A frame is needed round the floor roller of a robot vacuum. It holds the roller in, leads dirt into the air duct, and comes off by hand.

Positions: ahead (+) or behind (-) the roller's axis; heights from the floor.
- Roller: radius 20.5 mm, axis 19 mm up, 139 mm long with caps, end stubs aside. Its loose bearing block, at the right end, 74.5 to 81.5 mm to the side, must be held up at 12 mm.
- Robot's floor: 12 to 14 mm up. Roller opening: -23.8 to +22.2, 146 mm wide.
- Duct: 84 mm wide; its sill is 38 mm up, at -33.7.
- Two slots, -28.2 to -20, 12.4 mm wide, centred 64 mm to each side.
- Two openings, +23.7 to +47.8, with inner edges 72.5 and outer edges 75.55 mm to each side and finger room beside them.
- Roller's drive, at the left end: its case starts 78 mm to the side, and a neck round the roller's axis, 15.6 mm across, reaches in to 70 mm.
- Three screw heads under the robot's floor, 5.5 mm across: at -27.5, 48 mm to each side, and at +14, 80 mm to the right.
- A rubber lip will be glued along the rear edge, 140 mm long.
- Stay 8 mm off the floor, and ride over sills.
- 60,000 a year.

Removal by hand asks for springy catches, and the duct for a shaped ramp. Moulded ABS gives both in one piece.

A 2 mm plate lies under the robot's floor and frames the roller. At the right it widens to carry the bearing block. From its rear edge a 1.8 mm ramp climbs to 37.5 mm, just under the duct's sill, and is 82.8 mm wide so that it slips into the duct. Beside it the same slope continues as a low face for the rubber lip.

At the back, two 12 mm tongues reach 2 mm over the robot's floor. At the front, two upright blades, 1.5 mm thick, carry barbs that catch 0.75 mm behind the openings' edges. With 15.5 mm free length, clicking in strains them by 3 x 1.5 x 0.75 / (2 x 15.5²) = 0.7%, which ABS bears repeatedly. A fingertip pushes each blade inward to free it.

The lowest parts are two runners at 8.5 mm. They slope up to 10 mm at both ends, so a sill up to that height meets no square edge. A higher one would: the front edges of the plate stand square from 10 to 12 mm, and plain ends on the blades would too. The blades' ends meet it first, so they are bevelled from below, rising 1 in 2 to 12.5 mm, just past the robot's underside. The runners then lift the plate over the sill, as its front edges stand 1.2 mm or more above them.

The model, in build123d:

```python
"""Roller guard. Hooked in at the back and clicked in at the front, without a tool. Nothing square hangs below its plate.

x runs forward from the robot's centre, y to its left and z up from the floor; the roller's axis lies at x = 45.
"""

import math
from build123d import *

SIDES = (1, -1)
CUT = Mode.SUBTRACT
WALL, DRAFT = 2, 0.6
FLOOR_Z = 12
FLOOR_TOP = 14
ROLLER_X = 45
ROLLER_Z = 19
DRIVE_Y = 78
DUCT_HALF = 42
TRAY_SCREWS = [(17.5, 48), (17.5, -48), (59, -80)]
RAMP, RAMP_HALF = [(25, 10), (12.4, 37.5)], DUCT_HALF - 0.6  # x, z
GUARD_X = (17, 68.8)
GUARD_LIP = (21.4, 13.8)
GUARD_RAIL = (63.9, 65.4, 67)
TONGUE_Y, TONGUE_W, TONGUE_L, HOOK_Z = 64, 12, 2.2, FLOOR_TOP + 0.15  # the guard hooks in at the back
CLICK_X, CLICK_Y, CLICK_TOP, CLICK_BARB, RUNNER_Z = (69, 86.5, 92), (74, 75.5), 16.4, 0.8, 8.5  # and clicks in at the front: root, barb, tip; 7 N frees it


def lean(angle):
    return math.tan(math.radians(angle))


def between(table, key):
    """The row of a table at key, on straight lines between its rows."""
    a, b = next(pair for pair in zip(table, table[1:]) if pair[1][0] >= key)
    return [u + (v - u) * (key - a[0]) / (b[0] - a[0]) for u, v in zip(a[1:], b[1:])]


def outline(points):
    return Face(Wire.make_polygon([Vector(*p) for p in points]))


def oblong(x0, x1, y0, y1, r=0):
    (x0, x1), (y0, y1) = sorted((x0, x1)), sorted((y0, y1))
    face = outline([(x0, y0), (x1, y0), (x1, y1), (x0, y1)])
    return face.fillet_2d(r, face.vertices()) if r else face


def taper(face, root, tip, draft=DRAFT):
    """An outline at height root, narrowing by the draft to height tip."""
    way = face.normal_at() * abs(tip - root)
    solid = Solid.extrude_taper(face, way, draft) if draft else Solid.extrude(face, way)
    return Pos(0, 0, root) * (solid if way.Z * (tip - root) > 0 else solid.mirror(Plane.XY))


def pad(x0, x1, y0, y1, root, tip, r=0, draft=DRAFT):
    return taper(oblong(x0, x1, y0, y1, r), root, tip, draft)


def brick(x0, x1, y0, y1, z0, z1, r=0):
    return pad(x0, x1, y0, y1, z0, z1, r, 0)


def peg(d, root, tip, at=(0, 0), draft=DRAFT):
    """A round boss, or the pin for a hole: d at its root."""
    plane, high = Plane((*at, root), (1, 0, 0), (0, 0, tip - root)), abs(tip - root)
    return Solid.make_cone(d / 2, d / 2 - high * lean(draft), high, plane) if draft else Solid.make_cylinder(d / 2, high, plane)


def rod(d, z0, z1, at=(0, 0)):
    return peg(d, z0, z1, at, 0)


def across(face, y0, y1):
    """An outline in x and z, drawn out along y."""
    return Solid.extrude(Pos(0, y0, 0) * Rot(90, 0, 0) * face, (0, y1 - y0, 0))


def along(face, x0, x1):
    """An outline in y and z, drawn out along x."""
    return Solid.extrude(Plane.YZ.offset(x0).location * face, (x1 - x0, 0, 0))


def cross_rod(d, x, z, y0, y1):
    return Solid.make_cylinder(d / 2, abs(y1 - y0), Plane((x, min(y0, y1), z), (1, 0, 0), (0, 1, 0)))


def ramp_x(z):
    return between([p[::-1] for p in RAMP], z)[0]


RAMP_T, GUARD_HALF = 2, 72.5  # thickness along x; half width of the window

low, (_, sill), (back, front), (lip, top), (foot, shoulder, rib) = FLOOR_Z - WALL, RAMP[1], GUARD_X, GUARD_LIP, GUARD_RAIL
(root, barb, tip), (inner, outer) = CLICK_X, CLICK_Y
ramp = outline([RAMP[0], RAMP[1], (ramp_x(sill) - RAMP_T + 1, sill), (ramp_x(sill - 1.8) - RAMP_T, sill - 1.8), (ramp_x(low) - RAMP_T, low)])
tongue = outline([(back + 0.05, FLOOR_Z), (back + 1.7, FLOOR_Z), (back + 1.6, HOOK_Z + 1.6), (back - TONGUE_L, HOOK_Z + 1.6), (back - TONGUE_L, HOOK_Z), (back, HOOK_Z)])
runner = outline([(lip, low), (ROLLER_X - 5, RUNNER_Z), (root - 3, RUNNER_Z), (tip, low)])
bevel = outline([(tip - 6, low - 0.5), (tip + 1, low - 0.5), (tip + 1, low + 3)])  # under the blades' ends, which meet a sill first
with BuildPart() as guard:
    add([brick(back, front, -DRIVE_Y, DRIVE_Y - 0.5, low, FLOOR_Z, 3), brick(32, front, -86, -70, low, FLOOR_Z, 3)])
    add([brick(ramp_x(low) - 1, foot, -GUARD_HALF, GUARD_HALF, low, FLOOR_Z), brick(10, lip, -53, 53, low, FLOOR_Z), brick(10, 30, -RAMP_HALF, RAMP_HALF, low, FLOOR_Z)], mode=CUT)
    add([across(ramp, -80, 80) & pad(0, 40, -RAMP_HALF, RAMP_HALF, low, sill), across(outline([(foot, low), (rib, low), (rib, top), (shoulder, top)]), -GUARD_HALF, GUARD_HALF)])
    for s in SIDES:
        add(across(outline([(lip, low), RAMP[0], (ramp_x(top), top), (lip + 0.05, top)]), s * (RAMP_HALF - 0.5), s * GUARD_HALF))  # the scraper lies on its face, and a rug's edge presses it on
        add(across(tongue, -80, 80) & pad(10, 20, s * (TONGUE_Y - TONGUE_W / 2), s * (TONGUE_Y + TONGUE_W / 2), FLOOR_Z, 17))
        add([across(runner, s * inner, s * outer), brick(front - 4, root + 2, s * (inner - 3), s * (outer + 2), low, FLOOR_Z), pad(root, tip, s * inner, s * outer, low, CLICK_TOP),
             along(outline([(s * y, z) for y, z in ((inner + 0.5, HOOK_Z), (outer + CLICK_BARB, HOOK_Z), (outer + CLICK_BARB, HOOK_Z + 0.5), (outer - 0.2, CLICK_TOP), (inner + 0.5, CLICK_TOP))]), barb, tip - 0.1)])
    add([cross_rod(16.2, ROLLER_X, ROLLER_Z, 60, 90), rod(6.5, low, FLOOR_Z, TRAY_SCREWS[2]), across(bevel, -80, 80)], mode=CUT)

result = guard.part
```
